This is the fixed foot of a swinging robot arm; 400 a year. Datum: swing axis, mounting face z = 0.

- Below: steel top with M24 threads at (±462, ±295) and (±435, ±370), 20 mm pins at (385, 310) and (−385, −310).
- Above: gear unit, 400 mm pilot, face at z = 120, twelve M20 from below on a 300 circle. A disc turns above z = 305. A 125 mm cable tube stands in the centre.
- Stop: a buffer 180 long, 140 wide and 76 high, centred at radius 320 from z = 136.5, must be caught 27.9° either side of +y, at 40 kN. The buffer rides on a 9.5 mm steel ring, which turns greased on the base at z = 127. A 70 mm peg, the stop dog, passes at radius 335 and reaches down to z = 140. Its bolted root is 128 mm across and turns above z = 228.
- Front: 500 × 256 connector plate at y = −545, z = 148; its cables run to the centre, sealed from spray.
- Lifting brackets at −45° and 135°, 612 out: M12 at ±80, z = 23.
- Gear unit's oil drain: plug M16 × 1.5 from below, at radius 98 and 210°.
- Zeroing gauge in the disc: its pin finds a notch in the rim, at radius 429 and 10°.
- Cables: an entry plate 120 × 58 on four M5 and two M8 earth screws on bare metal, all in the cable room; a clamp on two M6 under the floor, at y = −262.

Tilting and swing moments: 12 kN m each.

One piece must join a wide bolt pattern to a central gear seat, and also hold stops and a sealed cable room. I cast it in ductile iron, in sand with cores; a weldment would need many plates and still the same milling.

The body is a cone with an 11 mm wall, 870 mm across at its rim. A 15 mm floor carries the hub. Under it, a ring and five 24 mm ribs reach down to z = 12, so the tilting moment goes into deep sections and not into the thin floor. Four 150 mm pads stand under the bolt pairs, so the rest of the foot's underside stays as cast.

Two forks catch the buffer. Their prongs leave an 82 mm gap, so the peg passes with 6 mm on each side. Behind the connector plate lies a closed box 127 mm deep, with one recessed way out for the cables. The two earth bosses on its back wall are dressed bright and kept free of paint. A 24 mm buttress backs each lifting bracket.

The part in build123d (millimetres):

```python
"""Base."""

import math
from functools import cache
from typing import NamedTuple
from build123d import *

def up(z, x=0, y=0):
    return Plane((x, y, z), (1, 0, 0), (0, 0, 1))


def down(z, x=0, y=0):
    return Plane((x, y, z), (1, 0, 0), (0, 0, -1))


def near(y, x=0, z=0):
    """A face that looks toward -y; its own axes are x and z."""
    return Plane((x, y, z), (1, 0, 0), (0, -1, 0))


def polar(radius, angle):
    return radius * math.cos(math.radians(angle)), radius * math.sin(math.radians(angle))


def radial(radius, angle, z):
    """A face that looks away from the z axis; its own y is up."""
    return Plane((*polar(radius, angle), z), polar(1, angle + 90), polar(1, angle))


def spun(plane, angle):
    return Plane(plane.location * Rot(0, 0, angle))


def circle_of(count, pitch_d, start=0):
    return [polar(pitch_d / 2, start + 360 * k / count) for k in range(count)]


def grid(xs, ys):
    return [(x, y) for x in xs for y in ys]


def corners(width, height):
    return grid((-width / 2, width / 2), (-height / 2, height / 2))


CENTRE = [(0, 0)]
COARSE = {3: 0.5, 4: 0.7, 5: 0.8, 6: 1, 8: 1.25, 10: 1.5, 12: 1.75, 16: 2, 20: 2.5, 24: 3}
CLEAR = {3: 3.4, 4: 4.5, 5: 5.5, 6: 6.6, 8: 9, 10: 11, 12: 13.5, 16: 17.5, 20: 22, 24: 25}
STOCK = 3  # machining stock on cast faces
LEAD_IN = 0.8  # chamfer on seats and turned edges
OUTSIDE, INSIDE = 1, -1


class Holes(NamedTuple):
    """Holes into a face. The depth of a tapped one is its thread's; sink is a counterbore's diameter and depth."""
    plane: Plane
    at: list
    d: float
    depth: float
    kind: str = "drill"
    through: bool = False
    sink: tuple = (0, 0)
    fine: float = 0

    @property
    def pitch(self):
        return self.fine or COARSE[self.d]

    @property
    def drill_d(self):
        if self.kind == "ream":
            return round(self.d - 0.2, 1) if self.d < 13 else round(2 * self.d - 0.9) / 2
        return round(self.d - self.pitch + 0.01, 1) if self.kind == "tap" else self.d

    @property
    def drill_depth(self):
        return self.depth + (0 if self.through or self.kind == "drill" else 2 * self.pitch if self.kind == "tap" else 1)


class Seat(NamedTuple):
    """A round recess or bore below a face; cored is the diameter that is open already."""
    plane: Plane
    d: float
    depth: float
    cored: float = 0
    fit: bool = False
    is_sharp: bool = False  # a fit that lies too deep for the chamfer mill

    @property
    def lead_in(self):
        return LEAD_IN * (self.fit and not self.is_sharp)


class Pad(NamedTuple):
    """A round face that is milled flat; inside the diameter inner there is no metal."""
    plane: Plane
    d: float
    inner: float = 0
    stock: float = STOCK


class BackPad(NamedTuple):
    """A round face on the other side of a wall of that depth, milled through its bore."""
    plane: Plane
    d: float
    depth: float
    bore: float


class Spigot(NamedTuple):
    """A fitting outside diameter below a face, cut from the cast diameter."""
    plane: Plane
    d: float
    depth: float
    cast: float


class Slot(NamedTuple):
    """A straight cut with round ends along the face's own x."""
    plane: Plane
    length: float
    width: float
    depth: float


class Notch(NamedTuple):
    """A V with round ends along the face's own x; a zeroing gauge's pin rides down one flank and up the other."""
    plane: Plane
    length: float = 10
    depth: float = 2
    angle: float = 120


def through(plane, at, screw, depth, sink=(0, 0)):
    return Holes(plane, at, CLEAR[screw], depth, through=True, sink=sink)


class Reducer(NamedTuple):
    """Two-stage cycloidal reducer along z, with its carrier's mounting face at z = 0."""
    name: str
    flange_d: float
    flange: tuple  # z of its two faces
    case_d: float
    neck: float  # how far the carrier stands out
    length: float
    case_screws: tuple  # count, pitch circle, thread
    carrier_d: float
    carrier_screws: tuple
    bore: float
    pins: tuple  # count, pitch circle, diameter
    throw: float
    cam_d: float
    discs: tuple  # z of the first, thickness of each
    module: float
    sun: int
    planet: int
    gear_width: float
    face_seal: float
    kg: tuple  # case, carrier, a crank, a disc, a bearing
    dowels: list = []  # in the carrier's face
    has_drain: bool = False  # through the carrier's face

    @property
    def case_holes(self):
        return circle_of(*self.case_screws[:2], 180 / self.case_screws[0])

    @property
    def carrier_holes(self):
        return circle_of(*self.carrier_screws[:2], 30)

    @property
    def crank_circle(self):
        return self.module * (self.sun + self.planet)


SWING = 90
SWING_LIMIT = 185
OVERRUN = 1  # degrees from the controller's limits to the buffers
REDUCERS = {
    1: Reducer("hollow cycloidal reducer 4900 Nm, 37.9:1", 520, (110, 145), 450, 18, 160, (24, 485, 12), 400, (12, 300, 20), 130, (58, 400, 12), 2, 64, (58, 22), 2.5, 66, 42, 18, 240, (44, 70, 2.8, 13, 2.8), has_drain=True),
    2: Reducer("cycloidal reducer 7000 Nm, 208:1", 395, (25, 55), 345, 8, 125, (24, 370, 12), 300, (12, 270, 16), 56, (58, 300, 9), 1.5, 54, (42, 21), 2, 17, 61, 18, 100, (25, 40, 2.5, 7.5, 1.3)),
    3: Reducer("cycloidal reducer 4900 Nm, 196:1", 325, (25, 50), 280, 8, 110, (24, 303, 10), 255, (12, 215, 16), 40, (52, 250, 8), 1.4, 42, (38, 18), 1.5, 17, 64, 15, 170, (12.4, 27, 1.4, 4.8, 0.9)),
    4: Reducer("cycloidal reducer 780 Nm, 80:1", 189, (30, 50), 158, 8, 62, (12, 174, 8), 135, (6, 84, 12), 28, (40, 135, 6), 1, 24, (22, 10), 1, 22, 44, 8, 104, (2.9, 3.7, 0.19, 0.64, 0.26), [(42, 0)]),
}
CARRIER_1_Z = 120
PLUG = dict(d=16, kind="tap", through=True, fine=1.5)  # oil plugs and gauge cartridges, M16 x 1.5
NOTCH_LAND = 26
DRAIN_R = 98
DRAIN_ANGLE = 210
CLAMP_HOLES = [(0, -26), (0, 26)]
BASE_TOP, BASE_TOP_R, BASE_FOOT_R, BASE_WALL, BASE_FLOOR = 296, 435, 497, 11, (96, 111)
FOOT_HALF, FOOT_CORNER, FOOT_Z, FOOT_SEAT = 510, 612, (8, 38), 36
FOOT_PADS = corners(860, 640)
BASE_BOLTS = corners(924, 590) + corners(870, 740)
BASE_DOWELS = [(385, 310), (-385, -310)]
HUB_UNDERSIDE = 85
BASE_RIB, BASE_RIB_Z, BASE_RING_R, BASE_RIBS = 24, 12, 196, (-37, 37, 90, 143, 217)  # under the floor
FORK_ANGLES, FORK_SCREWS, FORK_Z = (-45, 135), [(-80, 0), (80, 0)], 23
FORK_HEEL = (24, 76)
PANEL_Y, PANEL_Z, PANEL, PANEL_WINDOW = -545, 148, (500, 256), (440, 196)
PANEL_SCREWS = grid((-236, 0, 236), (-114, 114))
JUNCTION_DEPTH, JUNCTION_WALL, PANEL_RIM = 127, 12, 22  # the junction box behind the plate; its back wall stands clear of the stop dog
ENTRY_Z = 86
ENTRY_RECESS = 40
ENTRY = (120, 58, 14)
ENTRY_WINDOW = (86, 36)
ENTRY_SCREWS = corners(103, 32)
EARTH_POINTS = [(-90, 70), (90, 70)]
EARTH_BOSS = (24, 12)
TUBE_D = 125
DOG_R = 335
DOG_D = 70
DRAG_Z = 127  # the ring lies greased on this face, 1.5 clear of the reducer's case
DRAG_THICK = 9.53
DRAG_BUFFER = (180, 140, 76)
DRAG_SWING = round(SWING_LIMIT + OVERRUN - 180 + math.degrees(math.asin((DRAG_BUFFER[0] + DOG_D) / 2 / DOG_R)), 1)
PRONG, PRONG_GAP, PRONG_LENGTH = 20, DOG_D + 12, 130
BASE_CLAMP = spun(Plane(down(BASE_FLOOR[0] - 8, 0, -262).location * Rot(-25, 0, 0)), 90)  # it leans, to lead the conduit under the hub
DISC_Z = (305, 330)
GAUGE_1 = Plane(Rot(0, 0, 100) * up(DISC_Z[1], 429).location)
NOTCH_1 = Plane(Rot(0, 0, -SWING) * GAUGE_1.offset(BASE_TOP - DISC_Z[1]).location)  # its land is milled flush with the base's rim


def belt(outline, grow=0):
    """The face inside a belt led anticlockwise round circles (x, y, r); a negative r is a hollow. A bare number is an arc of that radius between its neighbours."""
    circles = []
    for k, entry in enumerate(outline):
        if not isinstance(entry, tuple):
            (ax, ay, ar), (bx, by, br) = outline[k - 1], outline[(k + 1) % len(outline)]
            span, to_a, to_b = math.hypot(bx - ax, by - ay), abs(entry - ar), abs(entry - br)
            way = math.atan2(by - ay, bx - ax) + math.copysign(math.acos((span**2 + to_a**2 - to_b**2) / (2 * span * to_a)), entry)
            entry = (ax + to_a * math.cos(way), ay + to_a * math.sin(way), entry)
        circles.append((entry[0], entry[1], entry[2] + grow))
    pairs = list(zip(circles, circles[1:] + circles[:1]))
    normals = [math.atan2(b[1] - a[1], b[0] - a[0]) - math.acos(round((a[2] - b[2]) / math.dist(a[:2], b[:2]), 11)) for a, b in pairs]
    on = lambda c, angle: Vector(c[0] + c[2] * math.cos(angle), c[1] + c[2] * math.sin(angle))
    edges = []
    for k, (a, b) in enumerate(pairs):
        sweep_angle = (normals[k] - normals[k - 1]) % math.copysign(math.tau, a[2])
        edges.append(Edge.make_three_point_arc(*(on(a, normals[k - 1] + sweep_angle * f) for f in (0, 0.5, 1))))
        if (on(a, normals[k]) - on(b, normals[k])).length > 1e-4:
            edges.append(Edge.make_line(on(a, normals[k]), on(b, normals[k])))
    return Face(Wire(edges))


def oblong(width, height, radius, x=0, y=0):
    """The corner circles of a rounded rectangle."""
    return [(x + i * (width / 2 - radius), y + j * (height / 2 - radius), radius) for i, j in ((1, -1), (1, 1), (-1, 1), (-1, -1))]


def slab(plane, outline, height, edge=0, draft=0):
    """A belt outline, or a circle of that diameter, raised from a plane, with its upper edge rounded."""
    face = belt(outline) if isinstance(outline, list) else Face(Wire.make_circle(outline / 2))
    with BuildPart(mode=Mode.PRIVATE) as raised:
        extrude(face, height, dir=(0, 0, 1), taper=draft)
        if edge:
            fillet(raised.faces().sort_by(Axis.Z)[-1].edges(), edge)
    return raised.part.moved(plane.location)


def spin(points, mode=Mode.ADD):
    """Revolves points (radius, z) about z."""
    revolve(Face(Wire.make_polygon([(r, 0, z) for r, z in points])), Axis.Z, mode=mode)


def ring(outer, inner, low, high, mode=Mode.ADD):
    spin([(inner / 2, low), (outer / 2, low), (outer / 2, high), (inner / 2, high)], mode)


def cutter(points):
    """The room that a tool of this half section (radius, z) clears."""
    return Solid.revolve(Face(Wire.make_polygon([(r, 0, z) for r, z in dict.fromkeys(points)])), 360, Axis.Z)


def machine(features):
    """Cuts the features from the part that is being built."""
    for f in features:
        if isinstance(f, Slot):
            extrude(f.plane * belt([(-f.length / 2, 0, f.width / 2), (f.length / 2, 0, f.width / 2)]), f.depth, dir=-f.plane.z_dir, mode=Mode.SUBTRACT)
            continue
        if isinstance(f, Notch):
            half = f.depth * math.tan(math.radians(f.angle / 2))
            vee = Face(Wire.make_polygon([(0, -half, 0), (0, half, 0), (0, 0, -f.depth)]))
            extrude(f.plane * vee, f.length / 2, both=True, mode=Mode.SUBTRACT, clean=False)
            end = Solid.revolve(Face(Wire.make_polygon([(0, 0, 0), (0, -half, 0), (0, 0, -f.depth)])), 180, Axis.Z)
            add([end.moved(f.plane.location * Rot(0, 0, angle) * Pos(f.length / 2, 0)) for angle in (0, 180)], mode=Mode.SUBTRACT, clean=False)
            continue
        r = f.d / 2
        if isinstance(f, Pad):
            points = [(0, 0), (r, 0), (r, f.stock + 1), (0, f.stock + 1)]
        elif isinstance(f, BackPad):
            points = [(0, -f.depth), (r, -f.depth), (r, -f.depth - STOCK - 1), (0, -f.depth - STOCK - 1)]
        elif isinstance(f, Spigot):
            points = [(r - LEAD_IN, 0), (r, -LEAD_IN), (r, -f.depth), (f.cast / 2 + 1, -f.depth), (f.cast / 2 + 1, 0)]
        elif isinstance(f, Seat):
            points = [(0, 0), (r + f.lead_in, 0), (r, -f.lead_in), (r, -f.depth), (0, -f.depth)]
        else:
            mouth = [(f.sink[0] / 2, 0), (f.sink[0] / 2, -f.sink[1]), (r, -f.sink[1])] if f.sink[0] else [(r, 0)]
            point = [(0, -f.depth)] if f.through else [(f.drill_d / 2, -f.depth), (f.drill_d / 2, -f.drill_depth), (0, -f.drill_depth - 0.3 * f.drill_d)]
            points = [(0, 0), *mouth, (r, -f.depth), *point]
        tool = cutter(points)
        add([tool.moved(f.plane.location * Pos(*at)) for at in getattr(f, "at", CENTRE)], mode=Mode.SUBTRACT, clean=False)


def zero_notch(land):
    return [Pad(land, NOTCH_LAND + 4), Notch(land)]


def notch_boss(land):
    return slab(land.offset(-16), NOTCH_LAND, 16 + STOCK)


FOOT_CUT = FOOT_CORNER * math.sqrt(2) - FOOT_HALF  # where a side of the foot meets its cut corner
PANEL_FACE, DRAIN_1 = near(PANEL_Y, 0, PANEL_Z), down(HUB_UNDERSIDE, *polar(DRAIN_R, DRAIN_ANGLE))
JUNCTION_BACK = PANEL_FACE.offset(-JUNCTION_DEPTH)
ENTRY_FACE, EARTH_FACE = near(JUNCTION_BACK.origin.Y + ENTRY_RECESS, 0, ENTRY_Z), JUNCTION_BACK.offset(EARTH_BOSS[1])
BASE_TOOLING = Holes(up(BASE_FLOOR[1]), corners(400, 560) + [(-340, -90), (340, -90)], 6.6, BASE_FLOOR[1] - BASE_FLOOR[0], through=True)  # they hold it on the mill, then drain the floor
BASE_CUTS = [
    *[Pad(down(0, *at), 156) for at in FOOT_PADS],
    Holes(down(0), [(x, -y) for x, y in BASE_DOWELS], 20.03, 26, "ream"),
    Pad(down(HUB_UNDERSIDE), 366, TUBE_D - 2 * STOCK),
    Pad(up(DRAG_Z), 466, TUBE_D - 2 * STOCK),
    Seat(up(DRAG_Z), REDUCERS[1].carrier_d, DRAG_Z - CARRIER_1_Z, TUBE_D - 2 * STOCK, True),
    Seat(up(CARRIER_1_Z), 139, 6, TUBE_D - 2 * STOCK),
    Seat(up(CARRIER_1_Z - 6), TUBE_D, CARRIER_1_Z - 5 - HUB_UNDERSIDE, TUBE_D - 2 * STOCK, True),
    through(up(CARRIER_1_Z), REDUCERS[1].carrier_holes, 20, CARRIER_1_Z - HUB_UNDERSIDE),
    Holes(DRAIN_1, CENTRE, depth=CARRIER_1_Z - HUB_UNDERSIDE, **PLUG),
    *zero_notch(NOTCH_1),
    through(down(0), BASE_BOLTS, 24, FOOT_Z[1]),
    *[Seat(up(FOOT_Z[1], *at), 48, FOOT_Z[1] - FOOT_SEAT) for at in BASE_BOLTS],
]
BASE_JIG_HOLES = [
    Holes(EARTH_FACE, EARTH_POINTS, 8, 13, "tap"),
    Holes(ENTRY_FACE, ENTRY_SCREWS, 5, 12, "tap"),
    Holes(PANEL_FACE, PANEL_SCREWS, 6, 12, "tap"),
    *[Holes(radial(FOOT_CORNER, angle, FORK_Z), FORK_SCREWS, 12, 26, "tap") for angle in FORK_ANGLES],
    Holes(BASE_CLAMP, CLAMP_HOLES, 6, 28, "tap", True),
]


def foot_outline(radius=30):
    side, cut = FOOT_HALF - radius, FOOT_CUT - radius * math.tan(math.pi / 8)
    return [(i * a, j * b, radius) for i, j in ((1, 1), (-1, 1), (-1, -1), (1, -1)) for a, b in [(side, cut), (cut, side)][::i * j]]


def stop_fork(side, inside):
    """Two ramped prongs that the dog passes between and the buffer lands on, with a web to the wall."""
    face, floor, top = DRAG_BUFFER[0] / 2, BASE_FLOOR[1] - 5, DRAG_Z + DRAG_THICK + DRAG_BUFFER[2]
    outward = Plane.XZ.rotated((0, 0, 180 + side * DRAG_SWING))
    with BuildPart(mode=Mode.PRIVATE) as web:
        spin([(DOG_R + PRONG_GAP / 2, floor), (inside(floor) + 5, floor), (inside(top) + 5, top), (DOG_R + PRONG_GAP / 2, top)])
        with BuildSketch(outward), Locations((side * (face + PRONG / 2), top)):
            Rectangle(PRONG, 2 * top)
        extrude(amount=BASE_FOOT_R, mode=Mode.INTERSECT)
    with BuildPart(mode=Mode.PRIVATE) as fork:
        ring(2 * (DOG_R + PRONG) + PRONG_GAP, 2 * DOG_R + PRONG_GAP, floor, top)
        ring(2 * DOG_R - PRONG_GAP, 2 * (DOG_R - PRONG) - PRONG_GAP, floor, top)
        with BuildSketch(outward):
            Polygon(*[(side * x, z) for x, z in ((face, floor), (face + PRONG_LENGTH, floor), (face + PRONG, top), (face, top))][::side], align=None)
        extrude(amount=BASE_FOOT_R, mode=Mode.INTERSECT)
        add(web.part)
    return fork.part


@cache
def base_casting():
    slope = (BASE_FOOT_R - BASE_TOP_R) / (BASE_TOP - FOOT_Z[1])
    inside = lambda z: BASE_TOP_R - BASE_WALL + slope * (BASE_TOP - z)
    bore = TUBE_D / 2 - STOCK
    tunnel, room = (oblong(PANEL[0] + side * JUNCTION_WALL, PANEL[1] + side * JUNCTION_WALL, radius) for side, radius in ((OUTSIDE, 20), (INSIDE, 15)))
    recess = lambda margin: oblong(ENTRY[0] + 40 + 2 * margin, ENTRY[1] + 2 * margin, 6 + margin)
    with BuildPart() as base:
        add(slab(up(FOOT_Z[0]), foot_outline(), FOOT_Z[1] - FOOT_Z[0], 4))
        spin([(0, FOOT_Z[1]), (BASE_FOOT_R, FOOT_Z[1]), (BASE_TOP_R, BASE_TOP), (0, BASE_TOP)])
        fillet([e for e in base.edges().filter_by(GeomType.CIRCLE) if abs(e.radius - BASE_FOOT_R) < 0.1], 10)
        add(slab(PANEL_FACE.offset(-220), tunnel, 220, 4))
        # The hollows above and below the floor
        spin([(0, BASE_FLOOR[1]), (inside(BASE_FLOOR[1]), BASE_FLOOR[1]), (inside(BASE_TOP), BASE_TOP), (0, BASE_TOP)], Mode.SUBTRACT)
        spin([(0, 0), (inside(BASE_FLOOR[0]), 0), (inside(BASE_FLOOR[0]), BASE_FLOOR[0]), (0, BASE_FLOOR[0])], Mode.SUBTRACT)
        # The junction box is closed all round
        add(slab(PANEL_FACE.offset(-250), room, 250 - PANEL_RIM), mode=Mode.SUBTRACT)
        add([slab(JUNCTION_BACK.offset(-JUNCTION_WALL), tunnel, JUNCTION_DEPTH), slab(-ENTRY_FACE.offset(ENTRY_RECESS), recess(3 + JUNCTION_WALL), ENTRY_RECESS + 19, 6)])
        add([slab(JUNCTION_BACK, room, JUNCTION_DEPTH - PANEL_RIM, 6), slab(JUNCTION_BACK, oblong(*PANEL_WINDOW, 15), JUNCTION_DEPTH),
             slab(-ENTRY_FACE.offset(ENTRY_RECESS + 1), recess(3), ENTRY_RECESS + 1, 2), slab(-ENTRY_FACE.offset(1), oblong(*ENTRY_WINDOW, 8), 22)], mode=Mode.SUBTRACT)
        add([slab(Plane(JUNCTION_BACK.location * Pos(*at)), *EARTH_BOSS) for at in EARTH_POINTS])
        spin([(0, HUB_UNDERSIDE - STOCK), (180, HUB_UNDERSIDE - STOCK), (184, BASE_FLOOR[0]), (232, BASE_FLOOR[0]), (230, DRAG_Z + STOCK), (0, DRAG_Z + STOCK)])
        add([slab(down(FOOT_Z[1] - 6, *at), 150, FOOT_Z[1] - 6 + STOCK) for at in FOOT_PADS])
        # Deep ribs run from a ring under the hub to the wall
        ring(2 * (BASE_RING_R + BASE_RIB), 2 * BASE_RING_R, BASE_RIB_Z, BASE_FLOOR[0])
        add(slab(near(5 - BASE_RING_R, 0, 35).offset(-5), oblong(90, 90, 25), 2 * BASE_RIB), mode=Mode.SUBTRACT)
        for angle in BASE_RIBS:
            with BuildSketch(Plane.XZ.rotated((0, 0, angle))):
                Polygon((BASE_RING_R + 5, BASE_FLOOR[0] + 5), (BASE_RING_R + 5, BASE_RIB_Z), (inside(BASE_RIB_Z) + 5, BASE_RIB_Z), (inside(BASE_FLOOR[0]) + 4, BASE_FLOOR[0] + 5), align=None)
            extrude(amount=BASE_RIB / 2, both=True)
        for side in (-1, 1):
            add(stop_fork(side, inside))
        for angle in FORK_ANGLES:
            with BuildSketch(Plane.XZ.rotated((0, 0, angle))):
                Polygon((BASE_FOOT_R - 4, FOOT_Z[1] - 8), (FOOT_CORNER, FOOT_Z[1] - 8), (FOOT_CORNER, FORK_HEEL[1]), (inside(FORK_HEEL[1]) + 5, FORK_HEEL[1]), align=None)
            extrude(amount=FORK_HEEL[0] / 2, both=True)
        add([slab(BASE_CLAMP.offset(-19), oblong(34, 76, 6), 19), notch_boss(NOTCH_1)])
        ring(2 * bore, 0, 0, BASE_TOP, Mode.SUBTRACT)
    return base.part


blank = base_casting()
features = [BASE_TOOLING, *BASE_CUTS, *BASE_JIG_HOLES]

with BuildPart() as piece:
    add(blank)
    machine(features)

result = piece.part
```
